Design the cover that seals a 15,000 rpm tube rotor. Heights are from the top of the rotor's rim.

- Rim: 130 mm outside, 127 mm bore, 0.8 mm wide 45° chamfer at its mouth; this must centre and stop the cover.
- Soft O-ring, 2 mm cord, between diameters 121.4 and 127 on a floor at −3.4; squeeze 20%. The groove's inner lip tops out at −2.
- Twelve tube caps tilted 45°: the centre of the top face at radius 40, height 2; the tab's tip at radius 49.2, height 11.2. No contact.
- Clamping knob: 32 mm sleeve through the centre, with a 2 mm O-ring in a 28.8 mm groove at 2.4. A 39 mm washer presses down at 5.2 with up to 700 N, and a retaining ring has its upper face at −0.2. End play about 0.4 mm.
- The knob's grip is 52 mm across, from 10.2 to 19.7; fingers must reach it.
- Steam at 121 °C, ethanol.
- 1,500 a year.

The rim's chamfer does the locating: a matching 45° cone on the lid lands in it without play and stops the travel. The 126.8 mm spigot below then ends at −1.8 mm, which leaves 1.6 mm for the 2 mm seal and stays 0.2 mm above the lip.

The lid is 7075-T6, turned from billet, ring-shaped hollow included, then anodised. Spigot and seat cone are cut in one pass to stay concentric.

The hollow's inner slope lies at 45°, parallel to the caps, and the rounding at its top clears the highest tab by 0.5 mm. The roof over it is 1.7 mm thick.

The centre is dished 8.5 mm deep, so the knob sits low, with about 18 mm beside its grip for fingertips. The dish's floor is 5 mm thick, which gives the 0.4 mm end play. Its 32.2 mm bore squeezes the sleeve's O-ring 15%, and a lead-in protects that ring during assembly.

The part in OpenSCAD (millimetres):

```openscad
// Lid. The top of the rotor's rim lies at z = 45 (BODY_H), so take 45 off for heights from the rim.

$fn = 180;

BODY_H = 45;
RIM_BORE = 127;
RIM_CONE = 0.8; // 45 degree seat in the rim's mouth, which centres and stops the lid
BREAK = 0.3;
// lead-in of a bore that an O-ring enters
SEAL_LEAD_W = 0.4;
SEAL_LEAD_H = 1;
BORE_ANGLE = 45;
LID_D = 136;
LID_H = 13.5;
LID_EDGE_R = 8;
LID_UNDER_R = 1.5;
DISH_D = 93;
DISH_FLOOR_D = 80;
DISH_DEPTH = 8.5;
DISH_R = 6;
LID_GAP = 0.2;
SPIGOT_H = 2;
SPIGOT_BORE = 121;
SPIGOT_PLAY = 0.2;
// the hollow's slope lies parallel to the caps
LID_WALL = 1.7;
HOLLOW_D = 74;
HOLLOW_R = 4;
DISH_WALL = 5;
LID_BORE = 32.2;
LID_Z = BODY_H + LID_GAP;
LID_TOP = LID_Z + LID_H;
ROOF_Z = LID_TOP - LID_WALL;
DISH_Z = LID_TOP - DISH_DEPTH;
CEILING_Z = DISH_Z - DISH_WALL;
SPIGOT_Z = LID_Z - SPIGOT_H;

// Corners of the half section: [r, z] or [r, z, rounding]
LID_OUTSIDE = [
    [(RIM_BORE - SPIGOT_PLAY) / 2 - BREAK, SPIGOT_Z],
    [(RIM_BORE - SPIGOT_PLAY) / 2, SPIGOT_Z + BREAK],
    [(RIM_BORE - SPIGOT_PLAY) / 2, BODY_H - RIM_CONE - SPIGOT_PLAY / 2],
    [RIM_BORE / 2 + RIM_CONE + LID_GAP, LID_Z],
    [LID_D / 2, LID_Z, LID_UNDER_R],
    [LID_D / 2, LID_TOP, LID_EDGE_R],
];
LID_DISH = [
    [DISH_D / 2, LID_TOP, DISH_R],
    [DISH_FLOOR_D / 2, DISH_Z, DISH_R],
    [LID_BORE / 2 + SEAL_LEAD_W, DISH_Z],
    [LID_BORE / 2, DISH_Z - SEAL_LEAD_H],
];
LID_HOLLOW = [
    [SPIGOT_BORE / 2 + BREAK, SPIGOT_Z],
    [SPIGOT_BORE / 2, SPIGOT_Z + BREAK],
    [SPIGOT_BORE / 2, ROOF_Z, HOLLOW_R],
    [HOLLOW_D / 2 + (ROOF_Z - CEILING_Z) / tan(BORE_ANGLE), ROOF_Z, HOLLOW_R],
    [HOLLOW_D / 2, CEILING_Z, HOLLOW_R],
    [LID_BORE / 2 + BREAK, CEILING_Z],
    [LID_BORE / 2, CEILING_Z + BREAK],
];

function reversed(list) = [for (i = [len(list) - 1 : -1 : 0]) list[i]];
function point(corner) = [corner[0], corner[1]];
function unit(v) = v / norm(v);

// Arc of radius r that rounds corner p between its neighbours a and b
function fillet(a, p, b, r) =
    let (
        u = unit(a - p),
        v = unit(b - p),
        half = acos(u * v) / 2,
        centre = p + unit(u + v) * r / sin(half),
        first = p + u * r / tan(half) - centre,
        start = atan2(first[1], first[0]),
        turn = sign(u[1] * v[0] - u[0] * v[1]) * (180 - 2 * half),
        steps = ceil($fn * abs(turn) / 360)
    )
    [for (i = [0 : steps])
        let (angle = start + turn * i / steps)
        centre + r * [cos(angle), sin(angle)]];

// Half section of a turned shape.
module section(corners) {
    n = len(corners);
    polygon([
        for (i = [0 : n - 1])
            let (corner = corners[i], p = point(corner))
            each len(corner) > 2
                ? fillet(point(corners[(i + n - 1) % n]), p,
                         point(corners[(i + 1) % n]), corner[2])
                : [p]
    ]);
}

module lid() {
    rotate_extrude()
        section(concat(LID_OUTSIDE, LID_DISH, reversed(LID_HOLLOW)));
}

lid();
```
